- Closes the gap between a robot joint's cast housing and its smaller, stiff lid. It seals against milk splashes and takes knocks from cups and hands.
- Datum: plane of the housing's mouth, z = 0, up is outward.
- Housing: bore 57 mm, outer edge 63 mm. A groove 58.2 mm across runs from z = −2.2 to −4.2.
- Lid: 47 mm disc, 1.6 mm thick at the edge, its seat at z = 4.2, its centre 2.2 mm to one side.
- Below the lid's seat: a 42.9 mm skirt, 3 mm deep, with a 43.8 mm bead that begins 1.53 mm down.
- Both joints open by hand for service.
- IP54, 0 to 45 °C; 3,000 pieces a year.

One soft piece can be seal, bumper and catch at once. TPE does all three and can be injection moulded; two slides form the bead.

The skirt is 57.4 mm across in a 57 mm bore, so 0.2 mm of squeeze all round keeps splashes out. Below it a bead reaches the full 0.6 mm into the housing's groove, then tapers so that it finds the mouth. The skirt's wall is about 1.7 mm, soft enough to fold in by hand.

Outside, a 0.9 mm land covers the housing's edge. From there the surface slopes in from 62.7 mm to 48.4 mm and shifts 2.2 mm sideways to follow the lid.

At the top, a recess 47.2 mm across and 1.6 mm deep takes the lid flush. Under it a lip 1.5 mm thick has a hole of 42.4 to 42.6 mm. The lid's skirt stretches this lip, which seals, and its bead hooks beneath.

The part in CadQuery (millimetres):

```python
"""Small cap rim."""

import cadquery as cq

CAP_WALL = 1.6
RIM_LAND = 0.9
GROOVE_TOP = 2.2
GROOVE_DEPTH = 0.6

rim_r, rim_h = 31.5, 5.8
cap_r, cap_shift = 23.5, 2.2
mouth_r = 28.5


def section(corners, x=0):
    """Half the section of a round piece, to be revolved about the vertical axis at x."""
    return cq.Workplane("XZ", origin=(x, 0, 0)).polyline(corners).close()


def circle(r, x, z):
    """A level circle about (x, 0, z)."""
    return cq.Wire.makeCircle(r, cq.Vector(x, 0, z), cq.Vector(0, 0, 1))


skirt, seat, hole = mouth_r + 0.2, rim_h - CAP_WALL, cap_r - 2.3

rim = cq.Workplane(obj=cq.Solid.makeLoft([
    circle(rim_r - 0.15 + (cap_r + 0.85 - rim_r) * share, cap_shift * share, z)
    for z, share in ((RIM_LAND, 0), (0.56 * rim_h, 0.38), (rim_h, 1))
]))

base = section([
    (0, RIM_LAND),
    (rim_r - 0.05, RIM_LAND),
    (rim_r, 0),
    (skirt, 0),
    (skirt, -GROOVE_TOP - 0.03),
    (mouth_r + GROOVE_DEPTH, -GROOVE_TOP - 0.03),
    (mouth_r + GROOVE_DEPTH, -GROOVE_TOP - 0.3),
    (mouth_r - 0.2, -4),
    (0, -4),
]).revolve(360, (0, 0, 0), (0, 1, 0))

bore = cq.Workplane(obj=cq.Solid.makeLoft([
    circle(r, x, z)
    for z, r, x in ((-4, skirt - 1.6, 0), (0.5, skirt - 1.8, 0), (seat - 1.5, hole + 1.1, cap_shift))
], True))

cap_seat = section([
    (0, seat - 1.5),
    (hole, seat - 1.5),
    (hole + 0.1, seat),
    (cap_r + 0.1, seat),
    (cap_r + 0.2, rim_h),
    (0, rim_h),
], cap_shift).revolve(360, (0, 0, 0), (0, 1, 0))

result = rim.union(base).cut(bore).cut(cap_seat)
```
